Two pairs of hooks on a robot's gripper carry empty pallets. Each pair has its own shaft and air cylinder, and the pallet could swing between them. A link from a lever on one shaft to a lever on the other makes them turn together, in opposite directions.

- Lever pins are 995.5 mm apart, centre to centre.
- At each end sits a bought rod eye with an M10 male shank, ending 48 mm from the pin and threaded over its last 30 mm, and a 5 mm lock nut.
- The distance must be adjustable at assembly, so that both pairs close together.
- Push or pull up to 600 N.
- The link moves in a plane 33 mm outside a flat side bar.
- Indoor use; 300 a year.

With bought eyes at both ends, all that remains is a straight bar with two threads. I saw it from round S355, 943 mm long, and tap M10 into each end, 28 mm deep. Each eye then screws in by 22 mm, more than two diameters, with 6 mm left below it. For adjustment it can go in by 3 mm more, where the lock nut reaches the end of the shank's thread, or come out by 6 mm and still hold over one and a half diameters.

The thread sets the diameter. A 12 mm bar would leave 1 mm of steel round an M10; 16 mm leaves 3 mm.

That also settles buckling. Taken as pinned over the full 995 mm, a 16 mm steel bar buckles at about 6.7 kN, eleven times the 600 N. A tube would save some weight but would need welded or pressed ends for the threads.

At 8 mm radius the bar keeps 25 mm from the side bar.

CAD program (CadQuery, mm):

```python
"""Hook link."""

import math
import cadquery as cq


def polar(radius, angle):
    return radius * math.cos(math.radians(angle)), radius * math.sin(math.radians(angle))


PITCH = {3: 0.5, 4: 0.7, 5: 0.8, 6: 1, 8: 1.25, 10: 1.5, 12: 1.75, 16: 2, 20: 2.5}
HOOK = dict(x=495, lever=70, lever_angle=42, droop=6)
HOOK_LINK = dict(d=16, gap=26)  # bar's diameter; from the pin to the bar's end

LINK_SPAN = 2 * math.hypot(HOOK["x"], polar(HOOK["lever"], HOOK["lever_angle"] + HOOK["droop"])[1])
LINK_LONG = round(LINK_SPAN) - 2 * HOOK_LINK["gap"]
TAP, TAP_DEPTH = 10, 28
DRILL, DRILL_DEPTH = TAP - PITCH[TAP], TAP_DEPTH + 3 * PITCH[TAP]

result = (
    cq.Workplane("XY")
    .circle(HOOK_LINK["d"] / 2)
    .extrude(LINK_LONG / 2, both=True)
    # a tapped hole in each end, its drilled core running on past the thread
    .faces(">Z").workplane()
    .cboreHole(DRILL, TAP, TAP_DEPTH, DRILL_DEPTH)
    .faces("<Z").workplane()
    .cboreHole(DRILL, TAP, TAP_DEPTH, DRILL_DEPTH)
)
```
